- Leads ice cream mix from a pump's feed tube, through the floor of the mix tank, into the freezing cylinder below. With the tube pulled out, the tank must drain through it completely.
- Datum: the inside of the tank's floor, measured downwards on the socket's axis.
- The tank's floor is 1.5 mm thick, with a 20.1 mm hole.
- The cylinder's outside is at 73.5 and its bore at 77.5, with a 16.1 mm hole between. Scrapers sweep the bore, so nothing may stand into it.
- The feed tube is 16 mm outside and 12 mm inside. An O-ring of 1.5 mm cord sits in a groove of 13.8 mm diameter, 4 mm from its end.
- 1.5 bar; 4 °C in use, 70 °C in heat treatment.
- It is welded to tank and cylinder, both of 304.
- 300 a year.

Tank and cylinder are both 304, so the socket is too, turned from bar and welded in at each end.

For full draining its top lies flush with the tank's floor. It is 77 mm long, with a 20 mm body through the tank's hole. Below, a 16 mm spigot enters the cylinder's wall, and the shoulder above it rests on the outside of the barrel. The spigot ends 0.5 mm short of the bore, out of the scrapers' way.

The seat for the feed tube is 16.2 mm wide and 17 mm deep. It leaves the O-ring a gap of 1.2 mm, which squeezes its 1.5 mm cord by 20 %. A lead-in opens to 17.2 mm, so the ring isn't cut as the tube goes in. Below the seat the bore is 12 mm, the same as the tube's, so no step narrows the flow.

CAD program (CadQuery, mm):

```python
"""Feed socket. Flush with the tank's floor: with the feed tube pulled, the tank drains through it, the cylinder and the draw valve.

Drawn upright, with z = 0 at the spigot's lower end; the inside of the tank's floor, the brief's datum, is at z = 77.
"""

import cadquery as cq

THIN = 1.5
SHEET = 2
HOUSING_H = 500
AXIS_Z = 180
BORE_D = 92
BARREL_D = 100
TANK_H = 200
RIM_Z = HOUSING_H + SHEET + THIN  # top of the tank's rim
FEED_D = 16

FEED_LOW = AXIS_Z + BORE_D / 2 + 0.5
SOCKET_D, SOCKET_L, SOCKET_SEAT = 20, RIM_Z - TANK_H - FEED_LOW, 17
SOCKET_OUTSIDE = [
    (FEED_D / 2, 0),
    (FEED_D / 2, AXIS_Z + BARREL_D / 2 - FEED_LOW),
    (SOCKET_D / 2, AXIS_Z + BARREL_D / 2 - FEED_LOW),
    (SOCKET_D / 2, SOCKET_L),
]
SOCKET_INSIDE = [
    (FEED_D / 2 + 0.6, SOCKET_L),
    (FEED_D / 2 + 0.1, SOCKET_L - 1.5),
    (FEED_D / 2 + 0.1, SOCKET_L - SOCKET_SEAT),
    (6, SOCKET_L - SOCKET_SEAT),
    (6, 0),
]

socket = (
    cq.Workplane("XZ")
    .polyline(SOCKET_OUTSIDE + SOCKET_INSIDE)
    .close()
    .revolve(360, (0, 0, 0), (0, 1, 0))
)

result = socket
```
